To close a vacuum breaker, a small shaft turns 11.5° and lifts the latch of the closing spring, in flanged bushes of 12 mm bore whose 1 mm flanges lie on the inner faces of two side plates, 92 mm apart. From the front plate's inner face toward the rear, it carries four 8 mm thick levers that are bored to suit and must keep their angles to each other: an interlock arm centred at -13 mm, a blocking finger at 58.5 mm, the latch at 70 mm and the release lever at 111 mm. With the finger blocked, a 300 N pull on the 128 mm handle reaches the release lever as 770 N on an arm of 30 mm, or 23 N m; we need 1,500 a year, for 10,000 operations in a closed box.

The handle's torque enters at one end and is stopped near the middle, so the shaft has to pass 23 N m through its rear journal. That journal is 11.95 mm across, to run in the 12 mm bush. A 4 mm pin hole weakens it most: 23,000 / 240 mm³ = 96 MPa. Quenched and tempered 42CrMo4 carries that with a wide margin, and needs no hardening after turning.

Between the plates the shaft is 14 mm thick. The two shoulders stand 89.6 mm apart between flanges that are 90 mm apart, which fixes it endways with 0.2 mm of play on each side and no clips. Latch and finger sit on this thicker part. The two outer levers go on over the journals, after the plates are in place.

All four are held by spring pins through 4 mm cross holes. Three holes share one direction and the latch's lies 75° from it. They are drilled in one jig, which sets the levers' angles. The surface is blackened.

The model, in OpenSCAD:

```openscad
// Closing shaft.

$fn = 96;

CROSS_PIN_D = 4;
FRONT_Y = -32;  // inner faces of the side plates
REAR_Y = 60;
SHAFT_D = 14;
JOURNAL_D = 12;
CLOSE_ROLLER_ANGLE = 105;
CLOSE_PIN_ANGLE = 30;
LEVER_T = 8;
LEVER_Y = 83;
CLOSE_LATCH_Y = 42;
SHOULDER_Y = [FRONT_Y + 1.2, REAR_Y - 1.2];  // of the shafts between the flanged bushes
BLOCK_Y = 26.5;
GATE_ARM_Y = -41;
RUN = 0.05;
SLIP = 0.02;

module cross_hole(d, z, angle = 0, length = 50) {
    translate([0, 0, z])
        rotate([0, 90, angle])
            cylinder(d = d, h = length, center = true);
}

// A shaft whose shoulders lie between the bushes of both side plates,
// with the outer rims at both ends chamfered.
module plate_shaft(end, start, size = 0.5) {
    shaft_r = (SHAFT_D - SLIP) / 2;
    journal_r = (JOURNAL_D - RUN) / 2;
    rotate_extrude()
        polygon([
            [0, start],
            [journal_r - size, start],
            [journal_r, start + size],
            [journal_r, SHOULDER_Y[0]],
            [shaft_r, SHOULDER_Y[0]],
            [shaft_r, SHOULDER_Y[1]],
            [journal_r, SHOULDER_Y[1]],
            [journal_r, end - size],
            [journal_r - size, end],
            [0, end]
        ]);
}

difference() {
    plate_shaft(LEVER_Y + 1, GATE_ARM_Y - LEVER_T - 1);
    cross_hole(CROSS_PIN_D, CLOSE_LATCH_Y - LEVER_T / 2, -CLOSE_ROLLER_ANGLE);
    for (y = [GATE_ARM_Y - LEVER_T / 2, BLOCK_Y, LEVER_Y - LEVER_T / 2])
        cross_hole(CROSS_PIN_D, y, -CLOSE_PIN_ANGLE);
}
```
